A photomask pick touches the glass edge through small soft pads, seven at each side. Each pad sits in a blind hole in a plastic tip: 1.6 mm diameter, 3 mm deep, with a mouth opened to 2.1 mm. Its face should stand 0.5 mm above the surface around the hole.

The seven share 15 N, and friction on them carries the mask. They get wet with isopropanol and deionised water, must not shed or stain, and have to pass static from the mask to the tip. Users replace worn ones, and nothing that a solvent could loosen may hold them. That makes 2,800 a year, plus spares.

Fluoroelastomer stands up to isopropanol and water, and a carbon-filled grade of 70 Shore A passes the static.

The simplest shape is a plain stud cut from extruded cord, with no mould to pay for. Cord of 2 mm is squeezed by a fifth in the 1.6 mm hole, and that squeeze alone holds it. Cord this thin varies by 0.2 mm, and at 1.8 it is still 0.2 over the hole. Cord of 1.6 mm could fall out.

The length is 3.5 mm: 3 to stand on the hole's floor and 0.5 proud. Rubber keeps its volume, though, so the squeeze makes the stud about 1 mm longer: of its 11 mm³ the hole and its mouth take 6.2, and the rest stands some 1.5 mm proud. After fitting, the row is therefore trimmed level, to 0.5 mm proud. Each stud carries about 2.1 N, or 0.7 MPa on its face, which this rubber bears easily.

The part in OpenSCAD (millimetres):

```openscad
// Pad.

$fn = 96;

pad_d = 2;
pad_length = 3.5;

module pad() {
    translate([0, 0, -pad_length])
        cylinder(d = pad_d, h = pad_length);
}

pad();
```
